Users of a small rover change controller boards often, and want to do it without tools. A pair of these holders, 40.4 mm apart, grips a board by its two long edges. Boards are 56.0 or 53.3 mm wide and 1.6 mm thick, with pins 3 mm below; places for narrower boards are welcome. Each holder stands on a deck 3.175 mm thick, over a slot 9 mm long and 3.475 mm wide that runs in the direction of the board's width, and must come off again by hand. From the slot's centre the deck ends 31.2 mm to the rear, and 35 mm of height is free. The pair carries 3 N. With two to a rover, 3,000 are needed a year.

The holder has to spring in two places, at the board and at the deck, so I cut it as one flat outline from 3.175 mm ABS sheet by laser.

Two arms rise from a 6 mm bar to 23.6 mm. Their top lips are 54.4 mm apart, so a 56 mm board spreads each arm by 0.8 mm on its way down a 17° ramp. It then sits in a notch 55.8 mm wide, which grips it. A 53.3 mm board snaps into the second notch. The lips overlap either seated board by under 0.2 mm a side, which needs a test. Two lower notches take narrower boards.

A split tab with 1.45 mm prongs snaps into the slot. Reliefs 2.5 mm deep keep the strain at 1.5 x 1.45 x 0.35 / 5.975² = 2.1 %. The tab's arch cuts 2.8 mm into the bar, so I raise the bar to 8.3 mm above it. The 53.3 mm board rests at about 15 mm, which leaves its pins more than 3 mm clear of the bar. At the arms the holder as drawn misses the need: 2.5 mm below the board a ledge reaches in about 2.3 mm from each edge, and 3 mm pins in that strip strike it. The point (24.3, 12.5) must come out of CLIP_LEDGES. The arm then slopes straight from (26, 12.7) to (24.8, 10.5), and 3 mm pins clear it right up to the board's own seat, which reaches in 1.3 mm. That costs the two lower notches, which are welcome but not needed.

The part in OpenSCAD (millimetres):

```openscad
// Board clip, drawn lying flat: x runs along the slot from its centre, y is the height above the deck, and z is the sheet's thickness.

$fn = 96;

INCH = 25.4;
SHEET = INCH / 8;
SHEET_PLAY = 0.3;  // takes up the scatter of the sheet's thickness and of the cut
TAB_PLAY = 0.1;  // along the slot, where the prongs spring
TAB_NECK = SHEET + SHEET_PLAY;
TAB_HEIGHT = 6.4;
RELIEF_WIDTH = 1;
BARB_LAND = 0.7;
BARB_LEAD = 0.8;
// each prong bends 0.35 under 10 N
CLIP_SLOT = 9;
CLIP_BARB = 0.4;
CLIP_RELIEF = 2.5;
CLIP_NOTCH = 6;
CLIP_ARCH = 2.8;
CLIP_FOOT = 21;
CLIP_BAR = 6;
CLIP_KNEE = [29.3, 7.6];
CLIP_KNEE_RADIUS = 7;
CLIP_TIP = [29.2, 22.3];
CLIP_TIP_RADIUS = 1.3;
CLIP_LIP = 27.2;  // half the width between the top lips
CLIP_LEAD = 17;  // the angle of the ramp down to them
CLIP_HUMP = 5.2;
CLIP_HUMP_TOP = 8.3;
CLIP_HUMP_BLEND = 2;
CLIP_ELBOW = 19.8;
CLIP_LEDGES = [[27.9, 19], [26.4, 17.1], [26.9, 15.1], [25.4, 14.9], [26, 12.7], [24.3, 12.5], [24.8, 10.5]];

// Points along an arc; first = 1 leaves out the starting point.
function arc(centre, r, from, to, first = 0) =
    let (n = ceil($fn * abs(to - from) / 360))
    [for (i = [first:n]) let (a = from + (to - from) * i / n) centre + r * [cos(a), sin(a)]];

module both_sides() {
    children();
    mirror([1, 0]) children();
}

// A barbed tab that stands on y = 0 and catches behind a deck.
module snap_tab(slot, barb) {
    half = (slot - TAB_PLAY) / 2;
    both_sides()
        polygon([
            [0, 0], [half, 0], [half, TAB_NECK], [half + barb, TAB_NECK],
            [half + barb, TAB_NECK + BARB_LAND], [half + barb - BARB_LEAD, TAB_HEIGHT], [0, TAB_HEIGHT]
        ]);
}

// The notch that splits a tab into two prongs, the arch at their root, and the relief beside each, so that a thumb can snap them.
module snap_cuts(slot, notch, arch, relief) {
    hull() {
        translate([-notch / 2, 0]) square([notch, 2 * TAB_HEIGHT]);
        both_sides() translate([notch / 2 - arch, 0]) circle(arch);
    }
    both_sides()
        translate([(slot - TAB_PLAY + RELIEF_WIDTH) / 2, 0])
            hull()
                for (y = [RELIEF_WIDTH / 2 - relief, RELIEF_WIDTH / 2])
                    translate([0, y]) circle(d = RELIEF_WIDTH);
}

// The knee's arc touches the lines from the foot and to the tip.
outer = CLIP_TIP + [CLIP_TIP_RADIUS, 0];
shin = atan2(CLIP_KNEE[1], CLIP_KNEE[0] - CLIP_FOOT);
arm = atan2(outer[1] - CLIP_KNEE[1], outer[0] - CLIP_KNEE[0]);
knee_centre = CLIP_KNEE
    - CLIP_KNEE_RADIUS * tan((arm - shin) / 2) * [cos(shin), sin(shin)]
    + CLIP_KNEE_RADIUS * [-sin(shin), cos(shin)];

inner = CLIP_TIP + CLIP_TIP_RADIUS * [-cos(CLIP_LEAD), sin(CLIP_LEAD)];
lip = [CLIP_LIP, inner[1] - (inner[0] - CLIP_LIP) / tan(CLIP_LEAD)];

// The hump is an arc over the bar, blended into the bar's top.
hump_rise = CLIP_HUMP_TOP - CLIP_BAR;
hump_radius = (pow(CLIP_HUMP, 2) + pow(hump_rise, 2)) / (2 * hump_rise);
hump_centre = [0, CLIP_HUMP_TOP - hump_radius];
blend_y = CLIP_BAR + CLIP_HUMP_BLEND;
blend_x = sqrt(pow(hump_radius + CLIP_HUMP_BLEND, 2) - pow(blend_y - hump_centre[1], 2));
blend_angle = atan2(blend_y - hump_centre[1], blend_x);

module outline() {
    both_sides()
        polygon(concat(
            [[0, 0], [CLIP_FOOT, 0]],
            arc(knee_centre, CLIP_KNEE_RADIUS, shin - 90, arm - 90),
            arc(CLIP_TIP, CLIP_TIP_RADIUS, 0, 180 - CLIP_LEAD),
            [lip],
            CLIP_LEDGES,
            [[CLIP_ELBOW, CLIP_BAR]],
            arc([blend_x, blend_y], CLIP_HUMP_BLEND, -90, blend_angle - 180),
            arc(hump_centre, hump_radius, blend_angle, 90, first = 1)
        ));
}

linear_extrude(SHEET)
    difference() {
        union() {
            outline();
            rotate(180) snap_tab(CLIP_SLOT, CLIP_BARB);
        }
        rotate(180) snap_cuts(CLIP_SLOT, CLIP_NOTCH, CLIP_ARCH, CLIP_RELIEF);
    }
```
